- Near the end of an air cylinder's stroke, this ring closes the head's bore and traps air that slows the piston.
- It rides on a steel carrier of 28.0 mm diameter. Datum: the rear face of the carrier's flange, 31 mm across, with a 0.4 mm root radius. The piston's face is 25.6 mm behind it.
- The steel bore it enters is 33.34 mm, 9 mm long, with a 0.6 mm chamfer.
- Rod and piston can stray up to 0.13 mm from that bore's centre.
- Entry speed is up to 500 mm/s. Trapped air, near 30 bar at its peak, pushes the ring toward the flange.
- The air is not oiled, and there is no room for a rubber seal at the entry.
- Make 1,000 a year.

To trap air without rubber, the ring must fit the bore closely, yet the rod strays more than such a fit allows. So it floats: the 28.5 mm bore gives 0.25 mm to each side on the carrier, about twice the stray, and the outside is 33.30 mm, 0.02 mm a side in the head.

The trapped air does the second seal by pressing the flat nose face on the flange. The bore's 0.4 mm chamfer keeps that face off the flange's root radius.

The ring is 25.4 mm long, which leaves 0.2 mm of end play. Its nose tapers from 31.5 mm over 3 mm, so it finds the bore and closes it gradually.

Phosphor bronze slides on steel without oil. Outside and bore are turned in one chucking, so the 2.4 mm wall is even.

The part in build123d (millimetres):

```python
"""Cushion sleeve. z = 0 is its nose"""

from build123d import *

IN = 25.4
EDGE = 0.4  # edge break
HEAD_BORE = 1.3125 * IN  # the head's steel bore, which the sleeve enters
SLEEVE_L, SLEEVE_FIT, SLEEVE_NOSE_D, SLEEVE_TAPER_L = 1 * IN, 0.04, 31.5, 3
SLEEVE_FLOAT = 0.25
CARRIER_D = 28
SLEEVE_BORE = CARRIER_D + 2 * SLEEVE_FLOAT


def half_section(points):
    """A half section, as (radius, z), to be turned about Z."""
    with BuildSketch(Plane.XZ) as section:
        with BuildLine():
            Polyline(*points, close=True)
        make_face()
    return section.sketch


r, bore = (HEAD_BORE - SLEEVE_FIT) / 2, SLEEVE_BORE / 2
with BuildPart() as sleeve:
    revolve(half_section([
        (SLEEVE_NOSE_D / 2, 0), (r, SLEEVE_TAPER_L), (r, SLEEVE_L - EDGE), (r - EDGE, SLEEVE_L),
        (bore + EDGE, SLEEVE_L), (bore, SLEEVE_L - EDGE), (bore, EDGE), (bore + EDGE, 0)]), Axis.Z)

result = sleeve.part
```
